The tail motor's mount slides over the end of a thin-walled beam tube and is clamped there by two M4 set screws. Without something inside, the screws would have nothing firm to press on. Design that something.

Measure from the floor of the mount's socket, outward along the tube. The socket is 16 mm in bore. The tube is 15.875 outside and 12.875 inside, and its end must stop 2 mm from the floor. The two screws come in from one side, at 16 and 26, through slots in the tube, and end 3.5 mm from the tube's axis.

The motor with its mount weighs about 0.35 kg and pushes with up to 2.5 N. Keep your part light, because weight at this end counts against the balance we want. It should stay put if a screw works loose. One per rig, five rigs a year.

A turned 6061 plug fills the tube where the screws press. It is 12.6 mm in diameter, so it slides into the 12.875 mm bore, and 36 mm long.

A head 15.6 mm across and 2 mm thick lies between the tube's end and the socket's floor. It fits the 16 mm socket and sets the tube's end at the required distance.

From 13.5 to 28.5 mm the plug is turned down to a 7 mm neck. Both screw tips, which cover 14 to 28 mm, land on it at 3.5 mm from the axis. The neck's shoulders and the head hold the plug lengthwise: with one screw loose, the other still stops the shoulder beside it after 0.5 mm, and the head, between floor and tube, stops the plug the other way.

The volume is 3.3 cm³, so the plug weighs 9 g. Brass would weigh three times as much at the end that should be light.

CAD program (CadQuery, mm):

```python
"""Beam plug."""

import cadquery as cq

LEAD = 0.5  # lead-in chamfer of the end that enters the tube
PLUG_D, PLUG_L, PLUG_NECK_D, PLUG_NECK = 12.6, 36, 7, (13.5, 28.5)
PLUG_HEAD_D, PLUG_HEAD = 15.6, 2  # lies between the tube's end and the socket's floor

result = (
    cq.Workplane("XY")
    .circle(PLUG_HEAD_D / 2)
    .extrude(PLUG_HEAD)
    .faces(">Z")
    .workplane()
    .circle(PLUG_D / 2)
    .extrude(PLUG_NECK[0] - PLUG_HEAD)
    .faces(">Z")
    .workplane()
    .circle(PLUG_NECK_D / 2)
    .extrude(PLUG_NECK[1] - PLUG_NECK[0])
    .faces(">Z")
    .workplane()
    .circle(PLUG_D / 2)
    .extrude(PLUG_L - PLUG_NECK[1])
    .faces(">Z")
    .edges()
    .chamfer(LEAD)
)
```
